The belt drives this shaft through a clutch, and it drives the gears of a supercharger: 13,700 rpm, 40 N·m. Stations in mm from the front face of the rear bearing, positive toward the pulley:

- 121: belt pull, 2,000 N across the shaft
- 136.5: inner face of the pulley's clamping washer, held by an M12 x 1.5 bolt that reaches 32.5 past this face
- 81 to 136: clutch rotor's hub, bore tapered 1:10 from 24.9 at 81 to 22 at 110, then straight; key 6 x 6 x 18, centred at 92
- 71 to 78: lip seal for 25 mm
- 54 to 69: roller bearing, bore 25, whose inner ring goes on from the pulley end
- 0 to -17: ball bearing, bore 25
- -17 to -40: gear wheel, bore 20.02, with the same size of key, an M8 screw and a washer

Oil splash behind the seal. Yearly need: 4,000.

Belt pull on an overhung pulley sets the diameter. At the roller bearing's middle the moment is 2,000 x (121 - 61.5) = 119 N·m, which gives 78 MPa in 25 mm, reversing each turn. Case-hardened 16MnCr5 carries that and gives the seal a hard track. The shaft is turned, its keyways are milled, and the seats are ground after hardening.

Between the bearings it is 30 mm thick, so both inner rings have a shoulder. The roller seat is 25.02 mm, but the seal's track only 24.95, so the ring slides over the track without scratching it.

The front follows the clutch hub's taper, then runs straight at 21.98. It stops 2 mm short of the washer, which therefore clamps the stack and not the shaft. The M12 thread starts 10 mm deep, behind a 12.5 relief, which leaves the bolt a longer free length to stretch.

The rear end is 20 mm with a keyway and an M8 thread, and stops 1 mm inside the wheel.

The model, in FreeCAD:

```python
"""Input shaft, along z. The brief's zero, the rear bearing's front face, is at z = -91, and the pulley end points to -z. Places named x or X are along z too."""

import math
import FreeCAD as App
import Part
from FreeCAD import Vector

PITCH = {5: 0.8, 6: 1, 8: 1.25, 12: 1.5, 14: 1.5, 18: 1.5}
TAP_DRILL = {5: 4.2, 6: 5, 8: 6.8, 12: 10.5, 14: 12.5, 18: 16.5}
SHAFT_D, JOURNAL_D = 25, 20
HUB_L = 9
WHEEL_W = 14
TAPER = 1 / 10
KEY_W = 6
KEY_DEPTH = 3.5
KEY_L = 18
INPUT_SEAT_X = -91
NOSE_SEAT_X = -145
PULLEY_BEARING = (35, 72, 27)
INPUT_BEARING, LOCATING_BEARING = (25, 52, 15), (25, 62, 17)  # NJ205 for the belt's pull, 6305 for the wheel's thrust
SEAL_TRACK_D = 24.95
SNUG = 0.01
NOSE_SEAT_END = NOSE_SEAT_X - INPUT_BEARING[2]
INPUT_GEAR_X = INPUT_SEAT_X + LOCATING_BEARING[2] + HUB_L
INPUT_END_X = INPUT_GEAR_X + WHEEL_W - 1
GEAR_THREAD = (8, 20)
BOLT_THREAD = (12, 34)
BOLT_RELIEF = (12.5, 10)
CENTRE_LIP = 1.5
PULLEY_SEAT_X = -200.5
CLUTCH_BORE = 22
CLUTCH_TAPER_D = 24.9
CLUTCH_HUB_X = -172
WASHER_X = PULLEY_SEAT_X - PULLEY_BEARING[2]
INPUT_TIP_X, CLUTCH_KEY_X, CLUTCH_KEY_D = WASHER_X + 2, CLUTCH_HUB_X - 2 - KEY_L / 2, 23


def turned(outline):
    """A round piece from its half section (r, z)."""
    points = [Vector(r, 0, z) for r, z in outline]
    face = Part.Face(Part.makePolygon(points + points[:1]))
    return face.revolve(Vector(0, 0, 0), Vector(0, 0, 1), 360)


def hole(*steps):
    """The room of a stepped hole (d, depth) that enters at z = 0 and runs down."""
    tops = [0] + [depth for _, depth in steps]
    return turned([(0, 0), *[(d / 2, -z) for (d, depth), top in zip(steps, tops) for z in (top, depth)], (0, -tops[-1])])


def tapped(d, depth):
    """A thread, and its tap drill two pitches deeper."""
    return hole((d, depth), (TAP_DRILL[d], depth + 2 * PITCH[d]))


def keyway(d, x):
    floor, r, half = d / 2 - KEY_DEPTH, KEY_W / 2, (KEY_L - KEY_W) / 2
    a, b = Vector(floor, -r, x - half), Vector(floor, -r, x + half)
    c, e = Vector(floor, r, x + half), Vector(floor, r, x - half)
    wire = Part.Wire([
        Part.LineSegment(a, b).toShape(),
        Part.Arc(b, Vector(floor, 0, x + KEY_L / 2), c).toShape(),
        Part.LineSegment(c, e).toShape(),
        Part.Arc(e, Vector(floor, 0, x - KEY_L / 2), a).toShape(),
    ])
    return Part.Face(wire).extrude(Vector(KEY_W, 0, 0))


def centre_hole(d):
    """The 60 degree centre on which a shaft is ground."""
    return turned([(0, 0), (d / 2, 0), (0, -d / 2 * math.sqrt(3))])


def make_shaft(outline, keys, bores):
    shaft = turned([(0, outline[0][1]), *outline, (0, outline[-1][1])])
    for d, x in keys:
        shaft = shaft.cut(keyway(d, x))
    for bore in bores:
        shaft = shaft.cut(bore)
    return shaft


def screw_end(x):
    return [cut.translated(Vector(0, 0, x)) for cut in (tapped(*GEAR_THREAD), centre_hole(GEAR_THREAD[0] + CENTRE_LIP))]


def clutch_taper(d):
    """The point (r, x) at which the clutch's taper has this diameter."""
    return d / 2, CLUTCH_HUB_X + (d - CLUTCH_TAPER_D) / TAPER


INPUT_R, ROLLER_SEAT_R, TIP_D, WHEEL_SEAT_X = (SHAFT_D + SNUG) / 2, SHAFT_D / 2 + SNUG, CLUTCH_BORE - 0.02, INPUT_GEAR_X - HUB_L - 0.5
INPUT_FRONT = [(TIP_D / 2 - 1, INPUT_TIP_X), (TIP_D / 2, INPUT_TIP_X + 1), clutch_taper(TIP_D), clutch_taper(SEAL_TRACK_D), (SEAL_TRACK_D / 2, NOSE_SEAT_END - 1),
               (ROLLER_SEAT_R, NOSE_SEAT_END - 0.5), (ROLLER_SEAT_R, NOSE_SEAT_X), (15, NOSE_SEAT_X)]  # the bearing's ring passes clear over the seal's track
INPUT_REAR = [(15, INPUT_SEAT_X), (INPUT_R, INPUT_SEAT_X), (INPUT_R, WHEEL_SEAT_X), (JOURNAL_D / 2, WHEEL_SEAT_X), (JOURNAL_D / 2, INPUT_END_X - 1), (JOURNAL_D / 2 - 1, INPUT_END_X)]
INPUT_KEYS = [(CLUTCH_KEY_D, CLUTCH_KEY_X), (JOURNAL_D, INPUT_END_X - 2 - KEY_L / 2)]

bolt = [cut.rotated(Vector(0, 0, 0), Vector(1, 0, 0), 180).translated(Vector(0, 0, INPUT_TIP_X))
        for cut in (tapped(*BOLT_THREAD), hole(BOLT_RELIEF), centre_hole(BOLT_RELIEF[0] + CENTRE_LIP))]

result = make_shaft([*INPUT_FRONT, *INPUT_REAR], INPUT_KEYS, [*bolt, *screw_end(INPUT_END_X)])
Part.show(result)
```
